One vacuum circuit of a glass lifter meets in this block: four pad hoses, a gauge line, a vacuum transmitter and a filter.

Requirements:
- Seven G1/8 connections facing the operator, with 6 mm male threads. Hose and gauge fittings have 13 mm hexagons, the transmitter is 22 mm across and the filter 26 mm.
- The block stands on a sheet back plate, held by M4 screws from behind, 55 mm above and below the housing's centreline.
- The filter's side outlet is 39 mm above its seat. It must meet a valve inlet 75 mm above the back plate and 23 mm below the centreline.
- A tank stands 15 mm to one side of the block's middle line. Frame arms limit the length to 164 mm.
- Vacuum to 0.75 bar, no leaks.
- 400 a year.

The filter fixes the height: 75 − 39 = 36 mm. A 25 mm wide block clears the tank by 2.5 mm, and 160 mm of length fits between the arms.

It is milled from 6061-T6 bar, which cuts clean threads and needs no mould at 400 a year. One 8.8 mm gallery runs from end to end. That is also the tapping size for G1/8, so each end is simply threaded 11 mm deep for a plug.

The seven ports are threaded 11.5 mm deep and continue as 6 mm bores into the gallery. The closest pair is 17 mm apart, which leaves 2 mm between the corners of 13 mm hexagons. The filter's port is at −23 mm, in line with the valve.

The gallery's axis is 19 mm above the base. That leaves 3.6 mm of metal over the two blind M4 holes, which are 11 mm deep, so the mounting screws can't open a leak.

The part in build123d (millimetres):

```python
"""Manifold. It stands on the back plate at z = 0, with z toward the operator; y is up from the housing's centreline, and sizes named _Z lie along y."""

from build123d import *

G18 = 9.73
PORT_BORE = 6
MANIFOLD = (25, 160, 36)
GALLERY_D = 8.8
GALLERY_H = 19
MANIFOLD_SCREW_Z = 55
PORT_Z = {"far down": -63, "near down": -46, "filter": -23, "sensor": 3, "gauge": 26, "near up": 45, "far up": 63}
PORT_THREAD = 11.5
PLUG_THREAD = 11
UP = (Align.CENTER, Align.CENTER, Align.MIN)
DOWN = (Align.CENTER, Align.CENTER, Align.MAX)


def circles(d, places, plane=Plane.XY):
    with BuildSketch(plane) as shape:
        with Locations(*places):
            Circle(d / 2)
    return shape.sketch


CAP_THREAD = 11

with BuildPart() as block:
    Box(*MANIFOLD, align=UP)
    extrude(circles(GALLERY_D, [(0, GALLERY_H)], Plane.XZ), MANIFOLD[1], both=True, mode=Mode.SUBTRACT)
    for end in (1, -1):
        extrude(circles(G18, [(0, GALLERY_H)], Plane.XZ.offset(end * MANIFOLD[1] / 2)), -end * PLUG_THREAD, mode=Mode.SUBTRACT)
    with Locations(*[(0, z, MANIFOLD[2]) for z in PORT_Z.values()]):
        Cylinder(G18 / 2, PORT_THREAD, align=DOWN, mode=Mode.SUBTRACT)
        Cylinder(PORT_BORE / 2, MANIFOLD[2] - GALLERY_H, align=DOWN, mode=Mode.SUBTRACT)
    with Locations((0, MANIFOLD_SCREW_Z), (0, -MANIFOLD_SCREW_Z)):
        Cylinder(4 / 2, CAP_THREAD, align=UP, mode=Mode.SUBTRACT)

result = block.part
```
